An outrunner motor has to be carried behind a drone's tail, with its fixing hidden and its leads protected. Datum is the thrust axis and the motor's flange face.

The motor's flange is 55 mm across, with M3 threads 9.5 mm out on one axis and 12.5 mm out on the other. The shaft's end, 8 mm across, stands 2 mm out of it. The flange has 9 mm air holes 18.5 mm out, at 45 degrees to those axes; the leads, in a 12 mm sleeve, leave at the fourth such place. Four M3 standoffs, 13 mm long and 5 mm across flats, stand on a 43 mm circle, in line with the motor's threads, and lead the load forward.

The tail's end face lies 14.3 mm ahead of the flange. It has a centring ring, 52.7 mm outside, that reaches 3 mm back toward the motor. A hard landing gives 56 N and about 2 N m of tilting; torque peaks at 0.47 N m. It sits outdoors in the airstream. We build 60 a year.

The part is round, centred on a ring and loaded through screws, so I turn it from 6061-T6 bar and drill it on the mill. It is anodised against weather.

It is 56 mm across and 14 mm long, just wider than the motor's flange. The bore of 53 mm slips over the centring ring. The rim stops 0.3 mm short of the tail, so the standoffs carry the clamping and not the thin 1.5 mm wall.

The floor is 3 mm thick. The standoffs' screws come from the motor side, in countersinks 7.1 mm wide and 1.85 mm deep, which leaves 1.15 mm of straight hole under the heads. The countersinks reach 25.05 mm from the axis, and the flange covers 27.5 mm, so a loose screw cannot back out.

Four 12 mm holes pass air and the lead sleeve, and a 10 mm hole clears the shaft's end. The edges are tumbled for the leads' sake.

The part in build123d (millimetres):

```python
"""Motor cup."""

import math
from build123d import *

MOTOR_HOLES = [(9.5, 0), (0, 12.5), (-9.5, 0), (0, -12.5)]  # M3 on the 19 x 25 cross of outrunners
CUP_D, CUP_BORE, CUP_LENGTH, CUP_FACE, CUP_CENTRE, CUP_EDGE, CUP_LEAD = 56, 53, 14, 3, 10, 0.5, 0.3
CUP_BOLTS_R = 21.5
CUP_VENTS_R = 18.5
CUP_VENT = 12
CUP_SINK = 0.2
OVER = Rot(180, 0, 0)
UP = (Align.CENTER, Align.CENTER, Align.MIN)


def polar(r, angle):
    return r * math.cos(math.radians(angle)), r * math.sin(math.radians(angle))


CUP_BOLTS, CUP_VENTS = [polar(CUP_BOLTS_R, 90 * k) for k in range(4)], [polar(CUP_VENTS_R, 45 + 90 * k) for k in range(4)]
HEADS = {2: 4.5, 2.5: 5.6, 3: 6.7, 4: 9}  # ISO 10642
CLEARANCES = {2: 2.4, 2.5: 2.9, 3: 3.4, 4: 4.5}  # ISO 273, medium

with BuildPart() as cup:
    Cylinder(CUP_D / 2, CUP_LENGTH, align=UP)
    chamfer(cup.edges().filter_by(GeomType.CIRCLE).sort_by(Axis.Z)[0], CUP_EDGE)
    with Locations((0, 0, CUP_FACE)):
        Cylinder(CUP_BORE / 2, CUP_LENGTH, align=UP, mode=Mode.SUBTRACT)
    chamfer(cup.edges().filter_by(GeomType.CIRCLE).group_by(Axis.Z)[-1].sort_by(SortBy.RADIUS)[0], CUP_LEAD)
    Hole(CUP_CENTRE / 2)
    for places, d in ((MOTOR_HOLES, 3.4), (CUP_VENTS, CUP_VENT)):
        with Locations(*places):
            Hole(d / 2)
    with Locations(*[Pos(x, y) * OVER for x, y in CUP_BOLTS]):  # for ISO 10642 M3
        CounterSinkHole(CLEARANCES[3] / 2, HEADS[3] / 2 + CUP_SINK, CUP_FACE, 90)

result = cup.part
```
